Inside a robot's wrist, three identical shafts each carry a bevel gear and pass its torque, 44 N m at peak, between that gear and a spur idler. Measure along the shaft from the point where the bevel axes cross. The bevel gear has a 20 mm bore and a 6 mm key, its hub ends at 46.5 mm, and a 0.5 mm shim follows. Two 20 × 42 × 15 taper roller bearings have their backs at 47 and 94 mm, with the large ends of their rollers towards each other. The idler has 46 teeth of module 2, lies 74 mm off the axis and fills 63 to 77 mm. Keep 15 mm clear of the crossing point. The room is greased, teeth can't be ground, and 600 shafts are needed a year.

Between the two bearings there are only 17 mm, and the teeth take 14 of them. A separate gear would have no room for a hub, so I cut the pinion on the shaft. At 74 mm from a 46-tooth idler it has 28 teeth, 60 mm across the tips.

Collars of 26 mm, 1 and 2 mm long, keep the bearing rings off the teeth. Both bearing seats are ground 0.01 mm over 20 for a press fit. The bevel gear's seat is 0.05 mm under, which lets the gear slide off while its shim is picked, and leaves room for retaining compound.

The key carries the torque: 44 N m at a 10 mm radius is 4.4 kN, over 19 × 2.5 mm of flank, or 93 MPa. The 25 mm keyway ends 1 mm before the bearing.

The shaft is turned and hobbed from 16MnCr5 and case-hardened, because the tooth flanks need a hard skin and the shaft a tough core.

The part in CadQuery (millimetres):

```python
"""Cross shaft."""

import math
import cadquery as cq

SNUG = 0.01  # a bearing's seat, k5, is this much over the bearing's bore
BOND = 0.05  # play that retaining compound fills
LEAST_BACKLASH, QUENCH_RUNOUT, QUENCH_GROWTH = 0.04, 0.02, 0.001  # of a mesh, in modules; of a gear and its seat, in modules; a share of the radius


def polar(radius, angle):
    return radius * math.cos(math.radians(angle)), radius * math.sin(math.radians(angle))


TAPERS = (47, 94)
TRAIN_TEETH = (2, 28, 63, 77)  # module, count, start, end
CROSS_KEYWAY = (20, 33.5, 25, 6, 3.5)  # d, z, length, width, depth; in a shaft along z, on its +x side


def turn(start, edge=0.5):
    """Revolves the shaft about z, with its open corners chamfered."""
    bonded, seat, collar = (20 - BOND) / 2, (20 + SNUG) / 2, 26 / 2
    low, high = TAPERS[0] + 15, TAPERS[1] - 15
    small = (63 - low) / 3  # the chamfer on the short collar below the gear
    points = [
        (0, start),
        (bonded - edge, start),
        (bonded, start + edge),
        (bonded, TAPERS[0]),
        (seat, TAPERS[0]),
        (seat, low),
        (collar - small, low),
        (collar, low + small),
        (collar, high - edge),
        (collar - edge, high),
        (seat, high),
        (seat, TAPERS[1] - edge),
        (seat - edge, TAPERS[1]),
        (0, TAPERS[1]),
    ]
    return cq.Workplane("XZ").polyline(points).close().revolve(360, (0, 0), (0, 1))


def flank(module, count, backlash):
    """(radius, half the tooth's angle) from root to tip of a 20 degree involute tooth."""
    pitch, pressure = module * count / 2, math.radians(20)
    base, root, tip = pitch * math.cos(pressure), pitch - 1.25 * module, pitch + module
    involute = lambda r: math.tan(a := math.acos(min(base / r, 1))) - a
    half = lambda r: math.degrees((math.pi * module / 2 - backlash) / (2 * pitch) + involute(pitch) - involute(r))
    return [(r, half(r)) for r in (root, base, (base + tip) / 2, tip)]


def thinning(module, count):
    """What a spur gear's teeth are hobbed thin: 0.09 on this shaft and 0.10 on its idler, of which the quench leaves 0.08 in the mesh at the least."""
    swell = module * (QUENCH_GROWTH * count / 2 + QUENCH_RUNOUT)
    return round(LEAST_BACKLASH * module / 2 + 2 * math.tan(math.radians(20)) * swell, 2)


def spur_gear(module, count, start, end):
    """A spur gear; a tooth lies on +x."""
    side, step = flank(module, count, thinning(module, count)), 360 / count
    gear = cq.Workplane("XY", origin=(0, 0, start))
    for k in range(count):
        rising = [polar(r, k * step - a) for r, a in side]
        falling = [polar(r, k * step + a) for r, a in side]
        gear = gear.lineTo(*rising[0]) if k else gear.moveTo(*rising[0])
        gear = (
            gear.lineTo(*rising[1])
            .threePointArc(rising[2], rising[3])
            .lineTo(*falling[3])
            .threePointArc(falling[2], falling[1])
            .lineTo(*falling[0])
        )
    return gear.close().extrude(end - start)


def keyway(d, z, length, width, depth):
    return (
        cq.Workplane("YZ", origin=(d / 2 - depth, 0, z))
        .slot2D(length, width, 90)
        .extrude(depth + 1)
    )


result = turn(19).cut(keyway(*CROSS_KEYWAY)).union(spur_gear(*TRAIN_TEETH))
```
